The electrical box on a mower has an open rear framed by 25 mm square tubes; the clear opening is 817 × 189 mm. A removable panel closes it. We need the seat inside that opening, on which the panel and its seal rest.

The panel is 814 × 186 mm, thin sheet, centred in the opening. Six M4 screws hold it, in two rows 158 mm apart, with three in each row at 340 mm pitch. The seal is a foam strip, 8 mm wide and 3 mm thick, laid along the panel's edge. It should be squeezed to 2 mm, no more, however hard a screw is driven. Switches and wiring reach back through the middle, so keep that as open as you can. Rain and a hose will hit the panel. 300 a year.

A seat made of four strips would have a joint at each corner, just where a seal leaks. I cut it in one piece from 4 mm S235 plate by laser. At the opening's full 817 × 189 mm it would have no play to get into a welded frame, so its outside is 816 × 188 mm. It is welded to the tubes all round, which closes the 0.5 mm a side. Any bead on the panel's side is ground flush, as the panel's edge comes within 1.5 mm of the tubes.

The land is 11.5 mm wide, which carries the 8 mm foam with a little spare and leaves a window of 793 × 165 mm. The screws sit 15.5 mm in from the opening's edge, beyond that land, so it swells there into fourteen ears of 9 mm radius. Elsewhere the window stays wide.

Each ear has a 7.1 mm hole for a pressed-in M4 standoff, 6 mm long. It stands 2 mm proud of the 4 mm plate. At each screw the panel stops on it with the foam squeezed to exactly 2 mm, whatever the screw's torque.

Between the screws, the brief's three in each row would fall short. Foam that pushes back with some 0.03 N/mm² puts about 0.5 N/mm on the two long edges together. Over 340 mm that load would bow the 1.5 mm panel by about 1.5 mm, so midway the foam would lose most of its 1 mm squeeze. Four more screws midway would cure that, but not the ends: the panel would run on 67 mm past the last screws, and the foam along each short edge, pushing with some 40 N, would lift it there by about 1 mm. The seat therefore keeps the brief's three points in each row and adds four: one midway in each span, and one 50 mm beyond each end screw. With these seven ears and their standoffs, no span is over 170 mm and the outer ones sit 18.5 mm from the opening's ends. The bow is some 0.3 mm at most, which leaves the foam 0.7 mm of its squeeze.

The brief's six screws keep their places, and eight more join them. I ask the panel's designer for eight more 4.5 mm holes to match: in both rows, 170 and 390 mm to either side of the panel's middle. A panel with only the six still fits this seat, but bows and lifts as above.

The screws also pass through the panel inside the foam's line, where a hose can drive water in past their heads. Each therefore gets an M4 sealing washer with a rubber ring under its head. An M4 × 8 screw still reaches some 5 mm into its standoff.

The part in CadQuery (millimetres):

```python
"""Panel ledge.

x runs across the box from its middle; y is the height above the ground, so the opening's centre is at y = BOX_Z = 481.
The panel lies on the +z side."""

import cadquery as cq

SKIN = 1.5
PLATE = 4
HOOP = 25
RAIL_TOP = 360
BOX_HALF = 435
BOX_TOP = 602
BOX_Z = (RAIL_TOP + BOX_TOP) / 2
BOX_IN = BOX_HALF - SKIN
BOX_INSIDE_H = BOX_TOP - RAIL_TOP - 2 * SKIN
PANEL_SCREWS = (340, 158)  # pitch along a row, and between the rows; one more screw stands midway in each span
PANEL_END_SCREW = 390  # from the middle; holds the panel's ends down on the foam
LEDGE_W = 12  # from the opening's edge to the window
LEDGE_PLAY = 1  # lets the seat into the welded frame; the weld closes half of it on each side
LEDGE_EAR = 9
OPENING_W, OPENING_H = 2 * (BOX_IN - HOOP), BOX_INSIDE_H - 2 * HOOP
STANDOFF_D = {3: 4.2, 4: 7.1, 5: 7.1}
PANEL_HOLES = [(k * PANEL_SCREWS[0], BOX_Z + s * PANEL_SCREWS[1] / 2) for s in (-1, 1) for k in (-1, -0.5, 0, 0.5, 1)]
PANEL_HOLES += [(k * PANEL_END_SCREW, BOX_Z + s * PANEL_SCREWS[1] / 2) for s in (-1, 1) for k in (-1, 1)]

window = (
    cq.Workplane("XY", origin=(0, BOX_Z, 0))
    .rect(OPENING_W - 2 * LEDGE_W, OPENING_H - 2 * LEDGE_W)
    .extrude(PLATE)
    .edges("|Z")
    .fillet(5)
)
ears = cq.Workplane("XY").pushPoints(PANEL_HOLES).circle(LEDGE_EAR).extrude(PLATE)
holes = cq.Workplane("XY").pushPoints(PANEL_HOLES).circle(STANDOFF_D[4] / 2).extrude(PLATE)

result = (
    cq.Workplane("XY", origin=(0, BOX_Z, 0))
    .rect(OPENING_W - LEDGE_PLAY, OPENING_H - LEDGE_PLAY)
    .extrude(PLATE)
    .cut(window)
    .union(ears)
    .cut(holes)
)
```
